The power toggle of an outdoor robot sits on its side wall, between the front and rear tyres. Branches and door frames must not break it or switch it off.

From the switch's axis and the wall's outer face:

- Lever tip reaches 24.8 mm out. It swings up and down, 7 mm each way.
- The switch's 12 mm threaded neck stands 9 mm out of the wall. Its nut, 14 mm across flats and 2.5 mm thick, goes on over this part.
- Two #4-40 tapped holes, 16.5 mm above and below the axis, for pan-head screws 5.6 mm across.
- The nearer tyre starts 44.6 mm away lengthways.
- A finger must reach the lever from above and below.
- Load: 100 N lengthways at the outermost edge.
- 200 a year.

Knocks come lengthways and fingers come from above and below, so the answer is a U: one ear ahead of the lever, one behind, open at top and bottom. It is laser-cut and folded from 2.28 mm 5052-H32, 30 mm wide, 40 mm high and 27 mm deep. The lever's tip stays 2.2 mm inside the ears.

The 100 N push on one ear bends the back with 2.6 N m. Across the line of holes 21.8 mm of width is left, which gives about 140 MPa even if the switch nut carries nothing. The alloy yields at about 190 MPa.

Each ear has a tapered window. It begins 9.2 mm from the back, well past the end of the bend at 4.6 mm, so folding doesn't distort it. Beside it the ear sees about 100 MPa. The outer corners are cut off by 13 mm. Tumbling takes off the sharp edges.

The model, in CadQuery:

```python
"""Switch guard. The back lies on z = 0, and the ears rise along z."""

import cadquery as cq

LID_T = 2.28
LID_R = 2.28
GUARD_W, GUARD_H, GUARD_DEEP = 30, 40, 27
GUARD_T, GUARD_R = LID_T, LID_R
GUARD_CHAMFER = 13
WINDOW_FROM, WINDOW_TO, WINDOW_BASE, WINDOW_TIP = 9.2, 17, 20, 9
GUARD_SCREW_PITCH, GUARD_SCREW_HOLE = 33, 3  # the tips pass the switch case
PANEL_HOLE = 12.2  # for an M12 bush


def channel(width, length, height, t, r):
    """Sheet folded to a U, standing on z = 0."""
    inside = (
        cq.Workplane("XY", origin=(0, 0, t))
        .box(width - 2 * t, length, height, centered=(True, True, False))
        .edges("|Y and <Z")
        .fillet(r)
    )
    return (
        cq.Workplane("XY")
        .box(width, length, height, centered=(True, True, False))
        .edges("|Y and <Z")
        .fillet(r + t)
        .cut(inside)
    )


window = (
    cq.Sketch()
    .polygon([
        (-WINDOW_BASE / 2, WINDOW_FROM),
        (WINDOW_BASE / 2, WINDOW_FROM),
        (WINDOW_TIP / 2, WINDOW_TO),
        (-WINDOW_TIP / 2, WINDOW_TO),
        (-WINDOW_BASE / 2, WINDOW_FROM),
    ])
    .vertices()
    .fillet(1)
)

guard = (
    channel(GUARD_W, GUARD_H, GUARD_DEEP, GUARD_T, GUARD_R)
    .edges("|X and >Z")
    .chamfer(GUARD_CHAMFER)
    .cut(cq.Workplane("YZ").placeSketch(window).extrude(GUARD_W, both=True))
    .faces("<Z")
    .workplane(origin=(0, 0, 0))
    .hole(PANEL_HOLE)
    .pushPoints([(0, -GUARD_SCREW_PITCH / 2), (0, GUARD_SCREW_PITCH / 2)])
    .hole(GUARD_SCREW_HOLE)
)

result = guard
```
